A small brushed motor drives each foot of a toy robot at up to 12,000 rpm, and this gear takes the power off its shaft. The shaft is 2 mm, knurled, and stands 9.5 mm out of the motor's face; a boss round it is 1.6 mm high. The mating wheel has 36 teeth of module 0.5 with a profile shift of -0.3. Its axis is 11.25 mm away, and its teeth lie from 3.0 to 5.5 mm off the motor's face. Round the gear, a fixed bore of 6.1 mm, open toward the wheel, runs to 6.8 mm off the face; beyond it is a hole of 4.4 mm. With the wheels blocked the gear carries about 3 mN·m. It runs greased, and 200,000 are needed a year.

At a centre distance of 11.25 mm, module 0.5 leaves nine teeth. So few would be badly undercut, so they are shifted outward by 0.3 module, matching the wheel. That also leaves 0.8 mm between tooth root and bore. The tip circle is 5.65 mm and clears the 6.1 mm bore by 0.2 mm all round.

Acetal runs well in grease and is moulded to size. The load is light: 3 mN·m at 2.25 mm is 1.3 N, or about 5 MPa at the root.

The teeth are 4 mm wide and start 2.3 mm off the motor's face, so they overlap the wheel by at least 0.7 mm at each end. A plain hub of 3.4 mm continues through the 4.4 mm hole. It lengthens the grip on the shaft to 7.2 mm. The bore is 1.92 mm, so the knurl bites, and it is blind: the gear is pressed on until the shaft meets its floor, which sets its place without a gauge.

The part in build123d (millimetres):

```python
"""Motor pinion. Pressed on until the shaft meets the floor of its hub.

z = 0 is the end toward the motor, 2.3 mm off the motor's face; z runs away from the motor.
"""

import math
from build123d import *

DRAFT = 1.0
ARC = "arc"  # marks the middle point of an arc in an outline
MODULE = 0.5
MOTOR_TEETH = 9
SHIFT = 0.3  # pinions have this shift, wheels its negative
SHAFT_SEAT = 1.92
MOTOR_SHAFT = 9.5
PINION_AT = 2.3


def spot(axis, a, b, h):
    """The point at height h along an axis; a and b are the other two coordinates, in the order x, y, z."""
    return Vector(*{"x": (h, a, b), "y": (a, h, b), "z": (a, b, h)}[axis])


def polar(r, degrees, at=(0, 0)):
    return at[0] + r * math.cos(math.radians(degrees)), at[1] + r * math.sin(math.radians(degrees))


def outline(nodes, axis, h, inset=0.0):
    """The edges of a closed sketch, set in by inset. A node is a corner (a, b), a rounded one (a, b, r) or the middle of an arc (a, b, ARC)."""
    n, pts = len(nodes), [complex(*p[:2]) for p in nodes]
    mark = [p[2] if len(p) > 2 else 0 for p in nodes]
    hand = math.copysign(1, sum((pts[k - 1].conjugate() * pts[k]).imag for k in range(n)))
    unit = lambda v: v / abs(v)

    def heading(k, step):
        p, q, r = (pts[(k + i * step) % n] for i in range(3))
        if mark[k] == ARC:
            return unit((pts[(k + 1) % n] - pts[k]) * (pts[k] - pts[k - 1]) / (pts[(k + 1) % n] - pts[k - 1]))
        return step * unit((q - p) * (r - p) / (r - q) if mark[(k + step) % n] == ARC else q - p)

    ways = [(heading(k, -1), heading(k, 1)) for k in range(n)]
    moved = [p + inset * hand * 1j * (u + v) / max(1 + (u.conjugate() * v).real, 0.2) for p, (u, v) in zip(pts, ways)]
    path = []
    for p, m, (u, v) in zip(moved, mark, ways):
        if m and m != ARC:
            turn = math.atan2((v / u).imag, (v / u).real)
            r = max(m - inset * hand * math.copysign(1, turn), 0.3)
            reach = r * math.tan(abs(turn) / 2)
            path += [(p - u * reach, 0), (p + unit(v - u) * (r / math.cos(turn / 2) - r), ARC), (p + v * reach, 0)]
        else:
            path.append((p, m))
    at = lambda k: spot(axis, path[k % len(path)][0].real, path[k % len(path)][0].imag, h)
    return [Edge.make_three_point_arc(at(k), at(k + 1), at(k + 2)) if path[(k + 1) % len(path)][1] else Edge.make_line(at(k), at(k + 1)) for k in range(len(path)) if not path[k][1]]


def ruled(*sketches):
    """A ruled loft whose flat sides are true planes."""
    faces = [Face(Wire(sketches[0])), Face(Wire(sketches[-1]))]
    for low, high in zip(sketches, sketches[1:]):
        for e, f in zip(low, high):
            p, q, r, s = e @ 0, e @ 1, f @ 1, f @ 0
            flat = e.geom_type == GeomType.LINE and abs((q - p).cross(s - p).normalized().dot(r - p)) < 1e-8
            faces.append(Face(Wire.make_polygon([p, q, r, s])) if flat else Face.make_surface_from_curves(e, f))
    return Solid(Shell(faces))


def stack(axis, *levels):
    """A ruled loft through sketches (height, nodes, inset)."""
    return ruled(*(outline(nodes, axis, h, *inset) for h, nodes, *inset in levels))


def prism(nodes, axis, start, end, draft=DRAFT, inset=0.0, bevel=0.0):
    """An extrusion that narrows from start to end by its draft, and may end in a bevel."""
    if not draft and not bevel:
        return Solid.extrude(Face(Wire(outline(nodes, axis, start, inset))), spot(axis, 0, 0, end - start))
    lean = inset + (abs(end - start) - bevel) * math.tan(math.radians(draft))
    top = [(end - math.copysign(bevel, end - start), nodes, lean), (end, nodes, lean + bevel)] if bevel else [(end, nodes, lean)]
    return stack(axis, (start, nodes, inset), *top)


def turned(axis, at, *steps):
    """A revolve through (height, diameter)."""
    ends = [(steps[0][0], 0), *steps, (steps[-1][0], 0)]
    side = (0, 1) if axis == "x" else (1, 0)
    section = Wire.make_polygon([spot(axis, at[0] + side[0] * d / 2, at[1] + side[1] * d / 2, h) for h, d in dict.fromkeys(ends)])
    return Solid.revolve(Face(section), 360, Axis(spot(axis, *at, 0), spot(axis, 0, 0, 1)))


def peg(axis, at, d, tip, root, draft=0.6):
    """A round post or cored hole, d across at its tip and wider at its root."""
    return turned(axis, at, (tip, d), (root, d + 2 * abs(root - tip) * math.tan(math.radians(draft))))


def pad(*solids):
    add(list(solids))


def pocket(*solids):
    add(list(solids), mode=Mode.SUBTRACT)


def bevelled_bore(d, start, end, lead=0.3):
    """A bore along z with a lead-in at its start."""
    way = math.copysign(1, end - start)
    return turned("z", (0, 0), (start - way * 0.1, d + 2 * lead + 0.2), (start + way * lead, d), (end, d))


def teeth(count, z0, z1, module=MODULE):
    """A spur gear with involute flanks of 20 degrees and a tooth toward +x; each is thinned by 0.1 module for backlash."""
    shift = SHIFT if count < 20 else -SHIFT
    pitch, pressure = module * count / 2, math.radians(20)
    base, root, tip = pitch * math.cos(pressure), pitch + module * (shift - 1.25), pitch + module * (shift + (0.85 if count < 12 else 1))
    involute = lambda a: math.tan(a) - a
    half = lambda r: math.degrees((math.pi / 2 + 2 * shift * math.tan(pressure) - 0.1) / count + involute(pressure) - involute(math.acos(min(base / r, 1))))
    low = base if base > root + 0.1 else root
    flank = [(root, ())] * (low > root) + [(low, ()), ((low + tip) / 2, (ARC,)), (tip, ())]
    nodes = [(*polar(r, 360 * k / count + way * half(r)), *mark) for k in range(count) for way in (-1, 1) for r, mark in flank[::-way]]
    return prism(nodes, "z", z0, z1, 0)


def heading(frame, *way):
    return [round(v, 5) for v in (frame * Pos(*way)).position - frame.position]


depth = MOTOR_SHAFT - PINION_AT
with BuildPart() as piece:
    pad(teeth(MOTOR_TEETH, 0, 4), peg("z", (0, 0), 3.4, depth + 0.9, 4))
    pocket(bevelled_bore(SHAFT_SEAT, 0, depth, 0.2))

result = piece.part
```
